When power fails in a robot joint, this pin rises and stops a toothed wheel on the motor shaft. It slides in a blind 5 mm guide, 17 mm deep below a 13 mm faced seat, whose mouth is countersunk by 0.6 mm; a 4.5 mm spring, in a 4.8 mm pocket that goes on below the guide to 23 mm under the seat, lifts it with 0.3 to 0.6 N, and a 3 mm solenoid rod pushes it back down. Above the seat, the wheel's arms sweep from 4.0 to 5.2 mm, end 2.2 mm short of the pin's axis and strike with up to 1,410 N, while a fixed stop lies at 6.5 mm; the joint works dry and in any position, and 18,000 pins are needed a year.

The arms end 2.2 mm short of the axis, so a plain 5 mm pin would hardly touch them. A 12 mm head gives 3.8 mm of overlap. It is 3 mm thick: resting on the seat it stays 1.0 mm below the arms, and lifted by 3.5 mm against the stop it spans them fully.

The stem is 16 mm long, so about 12 mm stays guided when the pin is up. The blow lands 5.2 mm above the guide and bends the stem, at its flat, with 1,410 × 5.2 / 10.9 = 670 MPa. That asks for hardened steel. Boron steel 23MnB4 can be headed cold and then hardened to a yield point above 900 MPa.

At 18,000 a year, heading beats turning a 12 mm bar down to 5 mm. The stem is ground to 4.96 mm for a free slide. A flat along it lets air out of the blind hole, so the weak spring isn't slowed.

The model, in OpenSCAD:

```openscad
// Brake pin.

$fn = 96;

SLIP = 0.02;
PIN_D = 5;
PIN_HEAD = 12;
HEAD_T = 3;
PIN_L = 16;
PIN_ROOT = 0.4;
PIN_FLAT = 0.4;

STEM_CHAMFER = 0.2;
HEAD_CHAMFER = 0.3;

module pin_profile() {
    stem = PIN_D / 2 - SLIP;
    head = PIN_HEAD / 2;
    polygon(concat(
        [
            [0, -PIN_L],
            [stem - STEM_CHAMFER, -PIN_L],
            [stem, -PIN_L + STEM_CHAMFER]
        ],
        [for (i = [0 : 24])
            let (a = 180 - 90 * i / 24)
            [stem + PIN_ROOT * (1 + cos(a)), PIN_ROOT * (sin(a) - 1)]],
        [
            [head, 0],
            [head, HEAD_T - HEAD_CHAMFER],
            [head - HEAD_CHAMFER, HEAD_T],
            [0, HEAD_T]
        ]
    ));
}

// The flat vents the room under it.
module brake_pin() {
    difference() {
        rotate_extrude() pin_profile();
        translate([PIN_D / 2 - PIN_FLAT, -PIN_D / 2, -PIN_ROOT - PIN_L])
            cube([PIN_D, PIN_D, PIN_L]);
    }
}

brake_pin();
```
